- Job: one of two hinged arms that carry a device of up to 50 kg in a rack. One part serves as both, the second turned over about its length.
- Datum: hinge axis at x = 0, z = 0; x along the arm; the arms fold together at z = 0.
- Hinge: 5.7 mm pin; both arms' knuckles share 36 mm of height.
- A 3 mm jaw slides on the inner side, between z = 0 and 3. Its studs, 8.1 mm across flats, stand at x = 347 and 410 and travel from -0.8 to +3.7 mm.
- An 8 mm wide tongue reaches outward from the outer stud; a 40 mm high lip comes in to x = 421.4.
- A second jaw is fixed outside by 2.4 mm rivets at x = 366.5, y = ±12.3.
- Load: 245 N down, 231 mm from the post at x = 433.
- Height with 3 mm of rubber on top: under 44.45 mm.
- Holds spare cage nuts (9.5 mm squares), ties and straps.
- Under 0.15 kg; damp vans; 4,000 a year.

The load gives 245 N x 231 mm = 57 N m, and the device needs a ledge to lie on. A channel does both: 2 mm aluminium 5052, 41 mm high, with 11.5 mm flanges. It sees about 50 MPa against some 190 MPa yield, and weighs about 0.12 kg.

At 4,000 a year I laser cut the blank, bend the flanges on a brake and curl two knuckles from the web itself. They are offset, so that the turned-over arm's knuckles fall between them with 0.4 mm of play. The curls stay open, which makes them the weak point if a free arm is pushed up or down.

Reliefs end the flange bends. Beyond x = 389.5 the flanges stop and the web widens to 40 mm between the jaws. The stud slots are 8.3 mm wide; the outer one runs out of the arm's end to let the tongue through. Squares, tongued openings and strap slots use the free web. Black anodising protects it.

CAD program (CadQuery, mm):

```python
"""Arm."""

from math import cos, radians, sin
import cadquery as cq

RACK_SQUARE = 9.5
BEND = 60  # jaw flanges; they lie in one plane with the arms 60 apart
SIN = sin(radians(BEND))
JAW_T = 3
JAW_H = 40
GAP, GAP_MAX = 2.2, 5.4  # it closes down to the lip, for posts from 1.5 to 5 thick
STUD_X = (347, 410)
STUD_AF = 8.1
STUD_CORNER = STUD_AF / 2 / cos(radians(30))
SLOT_W, SLOT_SPARE, SLOT_R = STUD_AF + 0.2, 0.5, 2
RIVET_HOLE = 2.6
RIVET_X = 366.5
RIVET_Y = 12.3
NECK = 16  # half height where the fixed jaw leaves the channel
SHOULDER = [(394, NECK, 4), (402.5, JAW_H / 2, 4)]  # half outlines: x, y, corner radius
ARM_T, ARM_H, ARM_R = 2, 41, 2
ARM_Z = JAW_T
ARM_END = 421  # between the jaws, where the lip takes over
WEB = ARM_H / 2 - ARM_T - ARM_R  # half height of the flat web
FLANGE_W, FLANGE_X, FLANGE_CORNER_R = 11.5, (17.5, 389.5), 1.5
RELIEF_W, RELIEF_Y, RELIEF_SLANT = 2.5, 15.5, 2
HINGE_H, KNUCKLE_PLAY, NOTCH_X, CURL = 36, 0.4, 8, 295
SLOPE_X = (7, 11)  # the corner beside the other arm's end knuckle
KNUCKLE = HINGE_H / 4
KNUCKLES = [(-2 * KNUCKLE, -KNUCKLE - KNUCKLE_PLAY / 2), (KNUCKLE_PLAY / 2, KNUCKLE - KNUCKLE_PLAY / 2)]
CUTOUTS_X = 184.5  # the two groups mirror about this; their places count from it
SQUARES = [(59.5, 6), (74.5, -6)]  # seats for spare cage nuts
TIE_HOOK = [(87.5, 3.1, 0.5), (87.5, 10, 0.5), (103.5, 10, 1.5)]
TIE_TONGUE = [(97, 5.4, 1), (94.5, 5.4, 3), (90, 3.1, 4)]
STRAP_SLOT, STRAP_AT = (20.5, 3.8), (123, 9.8)
LIP_T = 1.5
SHUT, WIDE = (LIP_T - GAP) / SIN, (GAP_MAX - GAP) / SIN  # the sliding jaw's travel
RIVETS = [(RIVET_X, RIVET_Y), (RIVET_X, -RIVET_Y)]


def mirrored(corners):
    """A corner on the centre line has no twin."""
    return [(x, -y, r) for x, y, r in corners if y]


def outline(lower, upper=None):
    """A sketch from its corners (x, y, radius): out along the lower side, which is given mirrored, and back along the upper."""
    corners = mirrored(lower) + (upper or lower)[::-1]
    points = [(x, y) for x, y, r in corners]
    sketch = cq.Sketch().polygon(points + points[:1])
    for x, y, r in corners:
        if r:
            sketch = sketch.vertices(cq.NearestToPointSelector((x, y, 0))).fillet(r).reset()
    return sketch


def web_plane(x=0):
    return cq.Workplane("XY", origin=(x, 0, ARM_Z))


def stud_slots(run_on=0):
    """Their outer ends stop the sliding jaw at the widest gap; the arm's outer slot runs on, out of its end."""
    slots = cq.Workplane("XY")
    for x, more in zip(STUD_X, (0, run_on)):
        back, front = x + SHUT - STUD_CORNER - SLOT_SPARE, x + WIDE + STUD_CORNER + more
        slot = web_plane((back + front) / 2).rect(front - back, SLOT_W).extrude(ARM_T).edges("|Z").fillet(SLOT_R)
        slots = slots.add(slot)
    return slots


def arm_web():
    (low, low_top), (high, high_top) = KNUCKLES
    x0, x1 = FLANGE_X
    side = [(x0 - RELIEF_W - RELIEF_SLANT, HINGE_H / 2, 1), (x0 - RELIEF_W, RELIEF_Y, 1), (x0, RELIEF_Y, 0.8), (x0, WEB, 0),
            (x1, WEB, 0), (x1, NECK, 0), *SHOULDER, (ARM_END, JAW_H / 2, 0.5)]
    lower = [(0, high, 0), (NOTCH_X, high, 1), (NOTCH_X, low_top, 1), (0, low_top, 0), (0, low, 0)]
    upper = [(0, high_top, 0), (SLOPE_X[0], high_top, 2), (SLOPE_X[1], HINGE_H / 2, 1)]
    squares = web_plane(CUTOUTS_X).pushPoints(SQUARES).rect(RACK_SQUARE, RACK_SQUARE).extrude(ARM_T)
    tie = web_plane(CUTOUTS_X).placeSketch(outline(TIE_TONGUE + TIE_HOOK)).extrude(ARM_T)
    straps = (
        web_plane(CUTOUTS_X)
        .pushPoints([STRAP_AT, (STRAP_AT[0], -STRAP_AT[1])])
        .slot2D(*STRAP_SLOT)
        .extrude(ARM_T)
    )
    group = squares.union(tie).union(straps).mirror("YZ", (CUTOUTS_X, 0, 0), union=True)
    return (
        web_plane()
        .placeSketch(outline(mirrored(lower) + side, upper + side))
        .extrude(ARM_T)
        .cut(group)
        .cut(stud_slots(run_on=SLOT_W))
    )


x0, x1 = FLANGE_X
bend_z = ARM_Z + ARM_T + ARM_R
inner, outer = ARM_R * sin(radians(45)), (ARM_R + ARM_T) * sin(radians(45))
flanges = (
    cq.Workplane("YZ", origin=(x0, 0, 0))
    .moveTo(WEB, ARM_Z)
    .threePointArc((WEB + outer, bend_z - outer), (ARM_H / 2, bend_z))
    .lineTo(ARM_H / 2, ARM_Z + FLANGE_W)
    .lineTo(ARM_H / 2 - ARM_T, ARM_Z + FLANGE_W)
    .lineTo(ARM_H / 2 - ARM_T, bend_z)
    .threePointArc((WEB + inner, bend_z - inner), (WEB, ARM_Z + ARM_T))
    .close()
    .extrude(x1 - x0)
    .faces(">Z")
    .edges("|Y")
    .fillet(FLANGE_CORNER_R)
    .mirror("XZ", union=True)
)

rivet_holes = web_plane().pushPoints(RIVETS).circle(RIVET_HOLE / 2).extrude(ARM_T)
arm = arm_web().cut(rivet_holes).union(flanges)
for low, high in KNUCKLES:
    knuckle = (
        cq.Workplane("YZ")
        .center((low + high) / 2, 0)
        .moveTo(0, ARM_Z + ARM_T / 2)
        .rect(high - low, ARM_T)
        .revolve(CURL, (0, 0, 0), (-1, 0, 0))
    )
    arm = arm.union(knuckle)

result = arm
```
